- Joins a small upright tower to its linear guide. The tower moves slowly toward a book and away from it.
- Datum: the middle of two MGN12H guide blocks in line, 46 mm apart. Each is 27 × 45.4 mm, with M3 threads on a 20 mm square, 3.5 mm deep.
- The tower's two side plates stand along the travel, with their inner faces 32 mm apart.
- An end plate closes the tower 48 mm from the datum, toward the book.
- Worst load: a person pushes the tower along its travel with 100 N, 391 mm above the blocks' top faces.
- 120 a year, two per machine.

The push makes 100 × 0.391 = 39 N m. Over blocks 46 mm apart that is 850 N up on one and down on the other, or about 210 N on each M3 screw. A bent bracket would flex under this, so I fill the space between the side plates with a solid bar.

Flat aluminium bar, 32 × 16 mm, is sawn to 96 mm. That covers both blocks and ends against the end plate. Only drilling and tapping remain.

Eight 3.4 mm holes pass straight down into the blocks. Each side has three M4 threads for the side plates, one in the middle and one 41 mm to either side. There they miss the vertical holes. The 16 mm height leaves ample metal round these threads and spreads the screws' pull along the whole length of the side plates.

CAD program (FreeCAD, mm):

```python
"""Gantry foot. The middle of the two guide blocks lies at x = 0, y = -48, and their top faces at z = 169; y runs toward the book, and the end plate stands at y = 0."""

import FreeCAD as App
import Part
from FreeCAD import Vector

UP = Vector(0, 0, 1)
SIDES = (1, -1)
PITCH = {2.5: 0.45, 3: 0.5, 4: 0.7, 5: 0.8, 6: 1, 8: 1.25, 10: 1.5}
CLEAR = {2.5: 2.9, 3: 3.4, 4: 4.5, 5: 5.5, 6: 6.6, 10: 11}
GUIDE_H = 13
BLOCK_HOLES = 20
BLOCK_PAIR = 46
BED_Z = 150
BED_T = 6
BED_TOP = BED_Z + BED_T
CARRIAGE_Z = BED_TOP + GUIDE_H
GANTRY_FOOT_L = 96
GANTRY_FOOT_T = 16
CLAMP_X = 16
CLAMP_CHEEK_T = 6


def spot(x, y, z, way):
    """The place of a screw: the middle of the face that its head bears on, and the way that its head looks."""
    return App.Placement(Vector(x, y, z), App.Rotation(UP, way))


def shift(x, y, z):
    return App.Placement(Vector(x, y, z), App.Rotation())


def sunk(places, depth):
    return [p * shift(0, 0, -depth) for p in places]


def each(frames, places):
    return [f * p for f in frames for p in places]


def square(a):
    return [(i * a / 2, j * a / 2) for i in SIDES for j in SIDES]


def on_top(points, z=0):
    return [shift(x, y, z) for x, y in points]


def block_screws(grip):
    return on_top(square(BLOCK_HOLES), GUIDE_H + grip)


FORMAT_MIDDLE = App.Placement(Vector(0, -GANTRY_FOOT_L / 2, BED_TOP), App.Rotation(UP, 90))
FORMAT_BLOCKS = [FORMAT_MIDDLE * shift(s * BLOCK_PAIR / 2, 0, 0) for s in SIDES]
GANTRY_FOOT_SCREWS = [spot(s * (CLAMP_X + CLAMP_CHEEK_T), y - GANTRY_FOOT_L / 2, CARRIAGE_Z + GANTRY_FOOT_T / 2, Vector(s, 0, 0)) for s in SIDES for y in (-41, 0, 41)]


def drill(work, places, d, depth):
    """Holes from each place down into the work."""
    hole = Part.makeCylinder(d / 2, depth, Vector(0, 0, -depth))
    return work.cut([hole.transformed(p.toMatrix()) for p in places])


def tap(work, places, d, depth):
    """Blind threads, with the tap drill's run-out under them."""
    work = drill(work, places, d, depth)
    return drill(work, places, round(d - PITCH[d], 1), depth + 3 * PITCH[d])


foot = Part.makeBox(2 * CLAMP_X, GANTRY_FOOT_L, GANTRY_FOOT_T, Vector(-CLAMP_X, -GANTRY_FOOT_L, CARRIAGE_Z))
foot = drill(foot, each(FORMAT_BLOCKS, block_screws(GANTRY_FOOT_T)), CLEAR[3], GANTRY_FOOT_T)
foot = tap(foot, sunk(GANTRY_FOOT_SCREWS, CLAMP_CHEEK_T), 4, 9)

result = foot
Part.show(result)
```
